Drums lean on a pair of these, between the uprights of a hand truck. That makes 8,000 a year.

Take the floor and the uprights' axes as datum. At the bottom it is welded to the rear face of a vertical flange, 20 behind the axes, whose top edge is 54 high. At the top it meets the underside of a 19 mm cross tube, whose centre is 3 behind the axes and 888 high there, and which slopes by 5.6 degrees across the truck, down toward its sides.

A folded frame rests against its front at 520 high. Through it a drum presses with 790 N at the usual tilt of 40 degrees, and 1,060 N at 60. The 3.2 mm wire end of a spring also hooks into its side, 84 high, from the truck's middle, and pulls with up to 60 N. Outdoor use.

Bending decides this part. If both ends were free to turn, 790 N at 520 high on a span of 834 would give 162 N m. A 19 × 2.5 tube in S355 then has 340 MPa, just under its yield of 355. The welded ends relieve it, and I estimate 240. At 60 degrees I expect about 330, which should be tested. A 1.2 wall has only 0.6 of the section and would bend.

The foot is left round and laps 20 mm down the flange, for a good length of weld, and its open end drains. The top is pressed flat across the truck, so it meets the round cross tube on a straight edge instead of a notch. It is cropped at 5.6 degrees to follow the slope.

A 4 mm hole in one wall, 50 from the foot, takes the spring's wire. The bar is powder coated with the frame.

The model, in CadQuery:

```python
"""Back bar, drawn lying along y, with its foot at the origin and the truck's middle toward -x.

In the names of sizes, Y runs back from the uprights' axes and Z up from the floor.
"""

from math import asin, cos, degrees, hypot, pi, radians, sin
import cadquery as cq

POST_D = 30
TUBE_D = 19
HEAVY_WALL = 2.5
FLAT_L, FLAT_RUN = 1, 1.2 * TUBE_D  # an end pressed shut, so short that its welds cover the thin part
ROOT_GAP = 0.25  # in welds that meet at a slant
PLATE_T = 5
HEEL_Y, FLANGE_H = POST_D / 2, 54
BACK_Y = HEEL_Y + PLATE_T
TYRE_D = 260
AXLE_Y = 180
AXLE_Z = TYRE_D / 2
CROWN_Y = 2.6
CROWN_Z = 891
CROWN_R = 650
ARCH_H = hypot(AXLE_Y - CROWN_Y, CROWN_Z - AXLE_Z)
ARCH_AT = cq.Location(
    cq.Vector(0, AXLE_Y, AXLE_Z), cq.Vector(1, 0, 0), 90 + degrees(asin((AXLE_Y - CROWN_Y) / ARCH_H))
)
BACK_BAR_X = 63
BACK_BAR_LAP, BACK_BAR_TRIM = 20, 2  # lap behind the flange, stock for the slanted top
CROWN_SLOPE = degrees(asin(BACK_BAR_X / CROWN_R))
BACK_BAR_FOOT = cq.Vector(0, BACK_Y + TUBE_D / 2, FLANGE_H)
BACK_BAR_TOP = ARCH_AT * cq.Location(cq.Vector(0, ARCH_H - CROWN_R * (1 - cos(radians(CROWN_SLOPE))), 0))
BACK_BAR_WAY = cq.Vector(*BACK_BAR_TOP.toTuple()[0]) - BACK_BAR_FOOT
BACK_BAR_L = BACK_BAR_WAY.Length - TUBE_D / 2 - ROOT_GAP + BACK_BAR_LAP
FOOT_UP = 50
HOOK_HOLE = 4


def divided_disc(workplane, d, angles):
    """A round section to blend from, divided at these angles into an arc for each edge of the other section."""

    def point(angle):
        return d / 2 * cos(radians(angle)), d / 2 * sin(radians(angle))

    disc = workplane.moveTo(*point(angles[0]))
    for start, end in zip(angles, angles[1:]):
        disc = disc.threePointArc(point((start + end) / 2), point(end))
    return disc.close()


def flat_end(plane, wall, flat):
    """Shut from z = 0 to flat, and round again FLAT_RUN further on."""
    width = pi * (TUBE_D - wall) / 2 + wall

    def blend(inset):
        shut = (
            cq.Workplane(plane)
            .workplane(offset=flat)
            .slot2D(width - inset, max(2 * wall - inset, 0.1), 90)
        )
        return divided_disc(
            shut.workplane(offset=FLAT_RUN), TUBE_D - inset, (188, 172, 8, -8, -172)
        ).loft(ruled=True)

    pressed = cq.Workplane(plane).slot2D(width, 2 * wall, 90).extrude(flat)
    return blend(0).cut(blend(2 * wall)).union(pressed)


length = BACK_BAR_L + BACK_BAR_TRIM
flat = FLAT_L + BACK_BAR_TRIM

bar = (
    cq.Workplane("XZ")
    .circle(TUBE_D / 2)
    .circle(TUBE_D / 2 - HEAVY_WALL)
    .extrude(-(length - flat - FLAT_RUN))
)
end_plane = cq.Plane(origin=(0, length, 0), xDir=(0, 0, 1), normal=(0, -1, 0))
bar = bar.union(flat_end(end_plane, HEAVY_WALL, flat))

# slanted top
slope = radians(CROWN_SLOPE)
top_plane = cq.Plane(origin=(0, BACK_BAR_L, 0), xDir=(0, 0, 1), normal=(sin(slope), cos(slope), 0))
bar = bar.cut(cq.Workplane(top_plane).rect(3 * TUBE_D, 3 * TUBE_D).extrude(TUBE_D))

# hook hole, through one wall
bar = bar.cut(cq.Workplane("YZ").center(FOOT_UP, 0).circle(HOOK_HOLE / 2).extrude(-TUBE_D))

result = bar
```
